If the lift belt of our sprue picker breaks, the arm drops onto an elastomer damper on top of the carriage plate. The plate's edge is only 11 mm wide and the damper's foot is 22 mm across, so something has to go between them.

Datum is the plate's top edge. An M6 thread sits in the middle of it, and the damper's own M6 screw passes through your part into that thread. The damper is 26 mm long and its upper end must stand 40.5 mm above the edge. A belt clamp on the arm runs past 19 mm from the screw's axis. On the side away from that clamp, starting 1 mm from the axis, the 12 mm thick guide plate is let 2 mm into the back of the carriage plate; its top is level with the edge.

The drop brings 46 J, which the damper takes up in 12 mm. 300 pieces a year.

Height follows from the levels: 40.5 - 26 = 14.5 mm. The rest is a plain ring, turned from 6061-T6 bar and faced to length.

At 25 mm diameter it stands 1.5 mm proud of the damper's foot all round and keeps 6.5 mm from the passing clamp. The bore is 6.6 mm, clearance for the M6 screw.

If the damper's force rises evenly, 46 J in 12 mm ends at 7.7 kN. Inside its 0.5 mm chamfer the ring rests on about 200 mm² of the carriage plate's edge, not counting the guide plate, so the pressure there is 38 MPa, which aluminium bears easily. The overhang on each side is 7 mm, and 9 mm over the let-in, less than two thirds of the ring's height, so it stays stiff under the foot. The guide plate must be set level with the edge or a hair below it before its screws are tightened; if it stands proud, the ring tips on it.

The model, in FreeCAD:

```python
"""Catch seat."""

import FreeCAD as App
import Part
from FreeCAD import Vector

BOOM_Z = 685  # middle of the boom; heights on boom and carriage count from here
FLANGE_Z = -62  # gripper flange as the picker stands; heights on the arm count from here
Y_DOWN = 415  # stroke that is left below that
OVERTRAVEL = 0.5  # from the end of a stroke to its buffer
CLEARANCE = {3: 3.4, 4: 4.5, 5: 5.5, 6: 6.6}
LEAD_IN = 0.5
CATCH = dict(d=28, foot=22, length=26, stroke=12)
PLATE_Z = (-77, 89)
CATCH_SEAT_D = 25
ARM_TOP = 1292
CARRIAGE_Z = BOOM_Z - FLANGE_Z
CATCH_SEAT_H = ARM_TOP - Y_DOWN - OVERTRAVEL - CATCH["length"] - CARRIAGE_Z - PLATE_Z[1]

seat = Part.makeCylinder(CATCH_SEAT_D / 2, CATCH_SEAT_H)
rims = [e for e in seat.Edges if isinstance(e.Curve, Part.Circle)]
seat = seat.makeChamfer(LEAD_IN, rims)
bore = Part.makeCylinder(CLEARANCE[6] / 2, CATCH_SEAT_H + 2, Vector(0, 0, -1))

result = seat.cut(bore)
Part.show(result)
```
